A lift slide runs up and down inside a machine column. This part holds the three proximity sensors that tell its height.

- Datum: the lowest sensor's axis at its sensing face; x along the sensor away from the slide, y backward, z up.
- Sensors: M12 x 1 thread, 42 mm long, axes along x at z 0, 200 and 300. Each comes with one lock nut, 17 mm across flats and 4 mm thick. Sensing faces stay at x = 0, and must be adjustable.
- The column's rear flange is the only support: 3 mm steel, with its inner face at y 42, from x 16 to 71.
- The slide's flag passes at x -1.5. Beyond x -10, other moving parts stay at least 35 mm in front of the sensor axes.
- Load: sensor weight and the pull of the leads, with slight vibration.
- Indoors; the column is a painted steel weldment.
- Yearly need: 300.

Three sensors in line need one plate, so I use a flat strip of 3 mm S235, 58 mm wide and 350 mm high. Its rear edge is welded to the column's flange at x 19 to 22, which leaves the sensing faces standing 19 mm clear of it.

The sensors come with only one nut each. I therefore tap the strip M12 x 1: the sensor screws through to set its gap, and the nut locks it against the face. Three turns of thread are enough for a 25 g sensor.

The holes are 42 mm from the welded edge, away from the heat. In front of them 16 mm remains, enough to seat the nut and still well short of the moving parts. The strip runs 25 mm past the first and last holes. One laser-cut piece fixes the spacing of all three heights; the threads are masked for painting.

CAD program (FreeCAD, mm):

```python
"""Sensor strip. Its face on the slide's side is x 0 here and x 19 in the brief; x runs away from the slide in both, and y and z are as in the brief."""

import FreeCAD as App
import Part
from FreeCAD import Vector

RIGHT = Vector(1, 0, 0)
BASE_D = 1085
UPRIGHT_T = 3
LIFT_STROKE = 300
WORK_STROKE = 200
LIFT_SENSOR_Y = 1040
SENSOR_STRIP_T = 3

LIFT_SENSOR_HEIGHTS = (0, WORK_STROKE, LIFT_STROKE)


def block(xs, ys, zs):
    """A box between these limits."""
    size = [abs(b - a) for a, b in (xs, ys, zs)]
    return Part.makeBox(*size, Vector(min(xs), min(ys), min(zs)))


strip = block((0, SENSOR_STRIP_T), (-16, BASE_D - UPRIGHT_T - LIFT_SENSOR_Y), (-25, LIFT_STROKE + 25))
strip = strip.cut([Part.makeCylinder(12 / 2, SENSOR_STRIP_T, Vector(0, 0, z), RIGHT) for z in LIFT_SENSOR_HEIGHTS])

result = strip
Part.show(result)
```
